- The part of a levelling foot that stands on the ground; 2,000 a year.
- A steel spindle rests on it 32 mm above the ground, through a hexagonal face 31.75 across flats. Below that face the spindle has a knurled tail, 16 mm across and 18 long, with a groove 4 wide and 13 across that starts 3 from its end.
- Load: 345 N down. The foot is turned on the floor under that load, with about 5 N m at the spindle.
- It must be rigid on the spindle: two feet in a line hold up a beam with one 13 kg cabinet, whose weight acts 12 mm to one side of the feet. They should resist at least 3 N m towards that side.
- Stage floors, asphalt, rain and grit.

To resist tipping, the rim has to reach well past the cabinet's weight. At 82 mm across it stands 41 − 12 = 29 mm beyond it, and 128 N × 29 mm = 3.7 N m.

I injection mould the cone in PA6-GF30 directly round the spindle's tail. The plastic fills the knurl and groove, so there is no joint to work loose. The hexagon presses on the top at only 345 N over 670 mm², about 0.5 MPa.

The cone is a shell with 3 mm walls (2.7 on the slope), narrowing to 63 at the top, with a hub round the tail. Eight ribs, 1.6 to 2.2 thick, tie hub to shell; they are thinner than the wall to limit sink marks. They stop 1 mm short of the ground, so the foot stands on its rim and not on its middle. The lower rim has 1° of draft. There is no rubber sole, since the foot has to slide round as it is turned.

The part in FreeCAD (millimetres):

```python
"""Foot cone. A ribbed shell whose hub is moulded round the spindle's tail. Its origin is the middle of its top face."""

import math
import FreeCAD as App
import Part
from FreeCAD import Vector

EDGE = 1
SMALL_EDGE = 0.5
NECK_W = 4  # the thread's relief
ANCHOR_D, ANCHOR_L, ANCHOR_GROOVE, ANCHOR_END = 16, 18, 13, 3  # knurled and grooved tail, moulded into the cone
CONE_D, CONE_TOP_D, CONE_H, CONE_RIM, CONE_R = 82, 63, 32, 11, 1.5
CONE_WALL, RIBS, RIB_T, RIB_SHORT, DRAFT = 3, 8, 1.6, 1, 1  # the ribs stop short of the floor, so that it stands on its rim
ORIGIN, AXIS = Vector(0, 0, 0), Vector(0, 0, 1)


def tan(degrees):
    return math.tan(math.radians(degrees))


def outline(corners):
    """A face in the XZ plane through corners (x, z) or (x, z, radius)."""
    points = [Vector(c[0], 0, c[1]) for c in corners]
    ends, edges = [], []
    for i, corner in enumerate(corners):
        p = points[i]
        start, end = p, p
        if len(corner) > 2:
            radius = corner[2]
            back = (points[i - 1] - p).normalize()
            ahead = (points[(i + 1) % len(points)] - p).normalize()
            half = back.getAngle(ahead) / 2
            start = p + back * (radius / math.tan(half))
            end = p + ahead * (radius / math.tan(half))
            middle = p + (back + ahead).normalize() * (radius / math.sin(half) - radius)
            edges.append(Part.Arc(start, middle, end).toShape())
        ends.append((start, end))
    for i in range(len(ends)):
        edges.append(Part.LineSegment(ends[i - 1][1], ends[i][0]).toShape())
    return Part.Face(Part.Wire(Part.sortEdges(edges)[0]))


def make_tail():
    """The tail of the levelling screw. Its origin is the face of the hexagon that bears on the cone."""
    anchor, groove = ANCHOR_D / 2, ANCHOR_GROOVE / 2
    groove_z = ANCHOR_END - ANCHOR_L
    return outline([
        (0, -ANCHOR_L), (anchor - EDGE, -ANCHOR_L), (anchor, EDGE - ANCHOR_L), (anchor, groove_z), (groove, groove_z),
        (groove, groove_z + NECK_W), (anchor, groove_z + NECK_W), (anchor, 0), (0, 0)]).revolve(ORIGIN, AXIS, 360)


moulded_on = True

r, rim = CONE_D / 2, CONE_D / 2 - CONE_RIM * tan(DRAFT)
lean = (rim - CONE_TOP_D / 2) / (CONE_H - CONE_RIM)
knee, ribs, base = CONE_RIM - CONE_H, RIB_SHORT - CONE_H, -ANCHOR_L - CONE_WALL
hub = ANCHOR_D / 2 + CONE_WALL

# One pocket between two ribs
profile = outline([
    (hub, ribs), (r - CONE_WALL, ribs), (rim - CONE_WALL, knee), (CONE_TOP_D / 2 - CONE_WALL * (1 - lean), -CONE_WALL, CONE_R),
    (hub + CONE_H * tan(0.6 * DRAFT), -CONE_WALL, CONE_R)])
pocket = profile.rotated(ORIGIN, AXIS, -180 / RIBS).revolve(ORIGIN, AXIS, 360 / RIBS)
foot, top = RIB_T / 2, RIB_T / 2 + CONE_H * tan(0.6 * DRAFT)
rib = Part.Face(Part.makePolygon([
    Vector(0, foot, -CONE_H), Vector(0, top, 0), Vector(0, -top, 0), Vector(0, -foot, -CONE_H),
    Vector(0, foot, -CONE_H)])).extrude(Vector(r, 0, 0))
for angle in (-180 / RIBS, 180 / RIBS):
    pocket = pocket.cut(rib.rotated(ORIGIN, AXIS, angle))
pocket = pocket.Solids[0]
flanks = [f for f in pocket.Faces if isinstance(f.Surface, Part.Plane) and abs(f.normalAt(0, 0).z) < 0.5]
pocket = pocket.makeFillet(CONE_WALL / 4, [e for f in flanks for e in f.Edges if e.CenterOfMass.z > ribs + SMALL_EDGE])

room = [pocket.rotated(ORIGIN, AXIS, k * 360 / RIBS) for k in range(RIBS)]
room.append(outline([
    (0, ribs), (ANCHOR_D / 2 + (base - ribs) * tan(DRAFT), ribs), (ANCHOR_D / 2, base, EDGE), (0, base)]).revolve(ORIGIN, AXIS, 360))
room.append(Part.makeCylinder(r - CONE_WALL, RIB_SHORT, Vector(0, 0, -CONE_H)))

cone = outline([(0, -CONE_H), (r, -CONE_H), (rim, knee), (CONE_TOP_D / 2, 0, CONE_R), (0, 0)]).revolve(ORIGIN, AXIS, 360)
cone = cone.cut(room)
if moulded_on:
    cone = cone.cut(make_tail())

result = cone
Part.show(result)
```
